A robot grips steel drums of 290 mm diameter and up to 20 kg between two fingers, and each finger needs a contact piece on its underside. The finger is 26 mm wide there, with three M6 threads 95 mm apart on its centre line, and its edge stays 12 mm off the drum's wall. The drum's upper hoop, standing out 3 to 10 mm, must be able to rest on the piece. Each finger presses with 570 N. In fast swings the drum also pulls along the fingers with 560 N, shared by both, and painted walls must not be scratched. Two per robot make 1,000 a year.

Friction can't be trusted on a wet, painted drum, so the pad holds by shape. Its inner edge is a vee with flanks at 30° to the finger. Pressed with 570 N, it resists 570 × tan 30° = 329 N along the finger, against the 280 asked. The 290 mm drum touches the flanks 72.5 mm each side of the middle and clears the vee's floor by about 1 mm, so it always centres.

Acetal is kind to paint and easy to mill from plate, with no mould to pay for. The pad is 240 mm long and 28 thick, and reaches 39 mm inward of the finger's edge: that ledge carries the hoop. Plastic creeps under a screw head, so the three holes are 10.2 mm wide for steel sleeves that take the screws' pull, with 13 mm counterbores, 10 deep, to sink the heads and their 12 mm washers. Don't leave the washers out: they hold the pad up, as a 10 mm head alone would slip through its hole.

The part in CadQuery (millimetres):

```python
"""Jaw pad."""

import math
import cadquery as cq


def mirrored(spots):
    return spots + [(-u, v) for u, v in reversed(spots)]


PAD_LONG = 240
PAD_THICK = 28
PAD_SCREWS = [(x, 0) for x in (-95, 0, 95)]
VEE_ANGLE, VEE_FLOOR, VEE_DEEP = 30, (37, -24), 28
JAW_PAD = mirrored([
    (PAD_LONG / 2, 13),
    (PAD_LONG / 2, VEE_FLOOR[1] - VEE_DEEP),
    (VEE_FLOOR[0] + VEE_DEEP / math.tan(math.radians(VEE_ANGLE)), VEE_FLOOR[1] - VEE_DEEP),
    VEE_FLOOR,
])
PAD_SEAT = 10 - PAD_THICK / 2
LIMITER_HOLE = 10.2
WASHER = (6.4, 12, 1.6)  # ISO 7089, M6

result = (
    cq.Workplane("XY")
    .polyline(JAW_PAD)
    .close()
    .extrude(PAD_THICK / 2, both=True)
    .edges("|Z")
    .fillet(8)
    .faces("<Z")
    .workplane(origin=(0, 0, -PAD_THICK / 2))
    .pushPoints(PAD_SCREWS)
    .cboreHole(LIMITER_HOLE, WASHER[1] + 1, PAD_SEAT + PAD_THICK / 2)
)
```
